Some fibre cables have a 2 mm strength rod that must be anchored to the drawer, so that a 70 N pull never reaches the glass. The anchor stands on a flat bare steel seat. An M4 screw comes up through the seat and reaches 6.8 mm above it. There is 36 mm of height over the seat. The rod arrives level, either 30 or 90 degrees from the fore-and-aft line depending on which cable is used, and the installer sets this on site with ordinary hand tools. The drawer is earthed by a lead from a stud on its floor, and a metal rod should be earthed with it, through the bare seat. Two go in each panel, 6,000 a year.

Hexagon bar suits this: a spanner can turn the post toward the cable, and there is little to machine. I saw 8 mm bar of free-cutting steel 11SMnPb30 to 17 mm, tap it M4 right through, cross drill it 4.2 mm and zinc plate it, so it conducts to its seat.

The rod goes through the cross hole and a screw from the top pinches it. The foot screw's tip stands 0.4 mm into that hole, so the rod is squeezed between two screw ends. The hole is half way up, which leaves 6.4 mm of thread on each side and lets either end stand on the seat.

The pull acts 8.5 mm up: 70 × 8.5 is 0.6 Nm. On the tapped section, about 58 mm³, that is 10 MPa, so the seat matters more than the post.

CAD program (FreeCAD, mm):

```python
"""Post. The cable's strength member goes through the eye, and the top screw pinches it on the tip of the foot screw."""

import math

import FreeCAD as App
import Part
from FreeCAD import Vector

HEX_CHAMFER = 0.35
POST_AF = 8
POST_H = 17
POST_EYE = 4.2


def make_hexagon(d, af, length):
    """A nut, spacer or post, tapped through; flats across y."""
    r = af / math.cos(math.pi / 6) / 2
    corners = [
        Vector(r * math.cos(math.radians(a)), r * math.sin(math.radians(a)), 0)
        for a in range(0, 360, 60)
    ]
    hexagon = Part.Face(Part.makePolygon(corners + corners[:1]))
    prism = hexagon.extrude(Vector(0, 0, length))

    blank = Part.makeCylinder(0.58 * af, length)
    rims = [e for e in blank.Edges if isinstance(e.Curve, Part.Circle)]
    blank = blank.makeChamfer(HEX_CHAMFER, rims)
    # Turn the seam over a flat, so that it splits no corner
    blank.rotate(Vector(0, 0, 0), Vector(0, 0, 1), 30)

    nut = blank.common(prism).cut(Part.makeCylinder(d / 2, length))
    return nut


eye = Part.makeCylinder(
    POST_EYE / 2, 2 * POST_AF, Vector(0, -POST_AF, POST_H / 2), Vector(0, 1, 0)
)
post = make_hexagon(4, POST_AF, POST_H).cut(eye)

result = post
Part.show(result)
```
